This part joins a robot's forearm to its rolling wrist. Zero is the roll axis at the forearm's end face, with x toward the forearm and z toward the wrist.

- Forearm: centred at x = 62, 30 mm deep. Four M4 threads, 17 mm apart in x and 24 in y. Two 4 mm dowels at y = ±19, 5 mm proud.
- Gear motor, same side: pilot 26 × 2 mm, four M4 threads on 35 mm.
- Bearing: 51 × 5 mm, front at z = 25.15. Its clamping ring has five M3 screws on 58 mm, at 0, 66, 138, 222 and 294°.
- Behind the bearing: a 2.5 mm clamp, then two coiled ribbons, 13 mm wide, out to 47 mm diameter. They leave at −90° through a 16 × 6 × 4 mm bush, 22.6 mm out.
- Stops: a 5 mm pin on the wrist circles at 34 mm, its tip at z = 32. Stop it 155° either side of −x.

Loads: 7.3 N m of tilt, 10 N m of torque. Five a year.

The motor's shaft and the bearing must share one axis, so I mill the part from 7075 and bore the bearing's seat and the motor's pilot in one set-up.

Its 25 mm thickness is a stack: a 4 mm floor for the motor, 13.65 mm of room for the ribbons, 2.5 mm for the clamp and a seat 4.85 mm deep. The bearing stands 0.15 mm proud, so its ring always clamps. The ribbons' chamber is 47.5 mm wide. At −90° a notch, open to the outside, lets them be laid in with their bush, and it ends below the bearing's seat.

Toward the forearm the part is 55 mm wide. A pocket leaves a 5 mm floor there, so the screws go in from the front, and 2 mm side rims keep it stiff. One dowel hole is round and the other a slot.

Two holes 6 mm deep, at x = 32.6 and y = ±9.7, take 5 mm stop pins. At 10 N m the pin that is met sees 10/0.034 = 294 N. Two 12 mm holes save weight.

The model, in CadQuery:

```python
"""Roll flange. Carries J4, the roll axis, and its bearing at the forearm's end; the gearhead and the forearm lie on z = 0."""

import math
import cadquery as cq

ROLL_X = -57  # J4, across the arm from the axis of the robot's base
CLEAR = {3: 3.4, 4: 4.5, 5: 5.5, 6: 6.6}
THREAD_PITCH = {3: 0.5, 4: 0.7, 5: 0.8, 6: 1}
SUNK = {3: 6.72, 4: 8.96}  # heads of ISO 10642
LEAD_IN = 0.5
PIN_D = 4
PIN_GRIP, PIN_PLAY, PIN_SLOT = 0.02, 0.03, 1  # a pin's own hole is reamed under size, its mate over; a second mate is a slot
MOUNT_Z = 18
BACK_Z = 85
POCKET_R = 6.5
OVERRUN = 5
YOKE_X = 69
BOX_RIM = 2
LID_THREAD = 7.5
UPPER_X = YOKE_X + MOUNT_Z
ROLL_RANGE = 150
FORE_X = UPPER_X - BACK_Z
FORE_T = 30
FORE_SEAT = 18
FLANGE_T, FLANGE_FLOOR, FLANGE_FOOT, FLANGE_R, FLANGE_SCREWS, FLANGE_PINS = 25, 4, 5, 27.5, (17, 24), (-19, 19)  # floors under the gearhead and under the forearm; the four screws' spacing
FLANGE_LIGHTENING, FLANGE_LIGHTENING_D = ((28.5, -19), (28.5, 19)), 12
ROLL_MOTOR = dict(d=42, gear=54, can=30, motor=44, encoder=8, pilot=26, pcd=35, m=4, shaft=12, out=33, key=(4, 16, 2.5, 24))
GRIP_W = 16
GRIP_T = 6
GRIP_SQUEEZE = 0.2
NOTCH_W = 13.6
NOTCH_R = 2.2
FLANGE_GRIP = (22.6, -90)
ROLL_HUB_D = 58
ROLL_RING_PCD = 58
ROLL_RING_ANGLES = (0, 66, 138, 222, 294)
ROLL_EAR = 6.6
ROLL_STOP_D = 5
ROLL_STOP_L = 16
ROLL_STOP_OUT = 10
CHEEK_X = -35
CHEEK_T = 6
CHEEK_ROOT = 14
THIN_RING_OD = 51
THIN_RING_B = 5
THIN_SHOULDERS, THIN_NIP, CLAMP_T = (43.5, 47.5), 0.15, 2.5  # each ring stands this far proud of its seat, twice its width's tolerance


def polar(r, angle):
    return (r * math.cos(math.radians(angle)), r * math.sin(math.radians(angle)))


def circle_of(pcd, count, start=0):
    return [polar(pcd / 2, start + 360 * k / count) for k in range(count)]


def grid_of(along, across):
    return [(i * along / 2, k * across / 2) for i in (-1, 1) for k in (-1, 1)]


def stops(radius, reach, across, middle=0, overruns=(OVERRUN, OVERRUN)):
    """Two pins that a third on the same circle meets just past each end of a range; across is the sum of two diameters that meet."""
    return [polar(radius, middle + way * (reach + past + math.degrees(2 * math.asin(across / 4 / radius)))) for way, past in zip((1, -1), overruns)]


def blind(d, depth, core=None, drilled=None):
    """A blind hole from z = 0 downward: d wide to depth, then the drilled core and its point."""
    core, drilled = core or round(d - 0.2, 1), drilled or depth + 0.6
    steps = [(0, 0), (d, 0), (d, -depth), (core, -depth), (core, -drilled), (0, -drilled - 0.18 * core)]
    return cq.Workplane("XZ").polyline([(w / 2, z) for w, z in steps]).close().revolve(360, (0, 0, 0), (0, 1, 0)).val()


def tapped(m, thread):
    return blind(m, thread, m - THREAD_PITCH[m], thread + 2 * THREAD_PITCH[m])


FLANGE_SEAT = FORE_X + FORE_SEAT - FORE_T / 2 - ROLL_X  # from J4 to the middle of the forearm
FLANGE_END = FLANGE_SEAT + FORE_T / 2
FLANGE_HOLES = [(FLANGE_SEAT - x, y) for x, y in grid_of(*FLANGE_SCREWS)]
DOG = (CHEEK_X - CHEEK_T + CHEEK_ROOT / 2, 0)
ROLL_STOPS = stops(-DOG[0], ROLL_RANGE, 2 * ROLL_STOP_D, 180)
COIL_D, ROLL_RING_Z = THIN_SHOULDERS[1], THIN_NIP - THIN_RING_B
ROLL_RING_HOLES = [polar(ROLL_RING_PCD / 2, a) for a in ROLL_RING_ANGLES]
FLANGE_NOTCH = FLANGE_T + ROLL_RING_Z - CLAMP_T  # the ribbons' notch stops short of the bearing's seat


def beside_ear(edge):
    """Whether an upright edge is where an ear meets the outline."""
    c = edge.Center()
    return any(abs(math.hypot(c.x - x, c.y - y) - ROLL_EAR / 2) < 0.01 for x, y in ROLL_RING_HOLES)


def flange_plate():
    """With a round ear at each screw of J4's bearing ring."""
    return (
        cq.Workplane("XY")
        .moveTo(0, FLANGE_R)
        .lineTo(FLANGE_END, FLANGE_R)
        .lineTo(FLANGE_END, -FLANGE_R)
        .lineTo(0, -FLANGE_R)
        .threePointArc((-FLANGE_R, 0), (0, FLANGE_R))
        .close()
        .extrude(FLANGE_T)
        .pushPoints(ROLL_RING_HOLES)
        .circle(ROLL_EAR / 2)
        .extrude(FLANGE_T)
        .edges("|Z")
        .filter(beside_ear)
        .fillet(POCKET_R)
    )


def flange_bore():
    """The gearhead's pilot, the coil's room and the bearing's seat."""
    pilot = ROLL_MOTOR["pilot"]
    seat_z = FLANGE_T + ROLL_RING_Z
    steps = [
        (0, 0),
        (pilot + 2 * LEAD_IN, 0),
        (pilot, LEAD_IN),
        (pilot, FLANGE_FLOOR - LEAD_IN),
        (pilot + 2 * LEAD_IN, FLANGE_FLOOR),
        (COIL_D, FLANGE_FLOOR),
        (COIL_D, seat_z),
        (THIN_RING_OD, seat_z),
        (THIN_RING_OD, FLANGE_T - 0.3),
        (THIN_RING_OD + 0.6, FLANGE_T),
        (0, FLANGE_T),
    ]
    return cq.Workplane("XZ").polyline([(d / 2, z) for d, z in steps]).close().revolve(360, (0, 0, 0), (0, 1, 0))


def flange_pocket():
    """Over the screws into the forearm; it is open at the end."""
    return (
        cq.Workplane("XY", origin=(ROLL_STOPS[0][0] + ROLL_STOP_D, 0, FLANGE_FOOT))
        .box(FLANGE_END - ROLL_STOPS[0][0] + POCKET_R, 2 * (FLANGE_R - BOX_RIM), FLANGE_T, centered=(False, True, False))
        .edges("|Z")
        .fillet(POCKET_R)
    )


def grip_notch(grip):
    """A bush's seat, behind a notch that is open outward."""
    seat = (
        cq.Workplane("XY", origin=(grip[0], 0, 0))
        .slot2D(GRIP_W - GRIP_SQUEEZE, GRIP_T - GRIP_SQUEEZE, 90)
        .extrude(FLANGE_NOTCH)
    )
    notch = (
        cq.Workplane("XY", origin=(grip[0] - NOTCH_R, 0, 0))
        .box(ROLL_HUB_D / 2 + 3 * NOTCH_R - grip[0], NOTCH_W, FLANGE_NOTCH, centered=(False, True, False))
        .edges("|Z")
        .fillet(NOTCH_R)
    )
    return seat.union(notch).rotate((0, 0, 0), (0, 0, 1), grip[1])


floor = cq.Workplane("XY", origin=(0, 0, FLANGE_FLOOR))
foot = cq.Workplane("XY", origin=(0, 0, FLANGE_FOOT))
top = cq.Workplane("XY", origin=(0, 0, FLANGE_T))
stop_hole = blind(ROLL_STOP_D - PIN_GRIP, ROLL_STOP_L - ROLL_STOP_OUT)
ring_hole = tapped(3, LID_THREAD)

flange = flange_plate().cut(flange_bore()).cut(flange_pocket()).cut(grip_notch(FLANGE_GRIP))
flange = (
    flange.copyWorkplane(floor)
    .pushPoints(circle_of(ROLL_MOTOR["pcd"], 4, 45))
    .cskHole(CLEAR[4], SUNK[4], 90)
    .copyWorkplane(foot)
    .pushPoints(FLANGE_HOLES)
    .cskHole(CLEAR[4], SUNK[4], 90)
    .copyWorkplane(top)
    .pushPoints(FLANGE_LIGHTENING)
    .hole(FLANGE_LIGHTENING_D)
    .copyWorkplane(foot)
    .pushPoints([(FLANGE_SEAT, FLANGE_PINS[0])])
    .hole(PIN_D + PIN_PLAY)
    .copyWorkplane(foot)
    .pushPoints([(FLANGE_SEAT, FLANGE_PINS[1])])
    .slot2D(PIN_D + PIN_SLOT, PIN_D + PIN_PLAY, 90)
    .cutBlind(-FLANGE_FOOT)
    .copyWorkplane(top)
    .pushPoints(ROLL_STOPS)
    .cutEach(lambda loc: stop_hole.moved(loc), True)
    .copyWorkplane(top)
    .pushPoints(ROLL_RING_HOLES)
    .cutEach(lambda loc: ring_hole.moved(loc), True)
)

result = flange
```
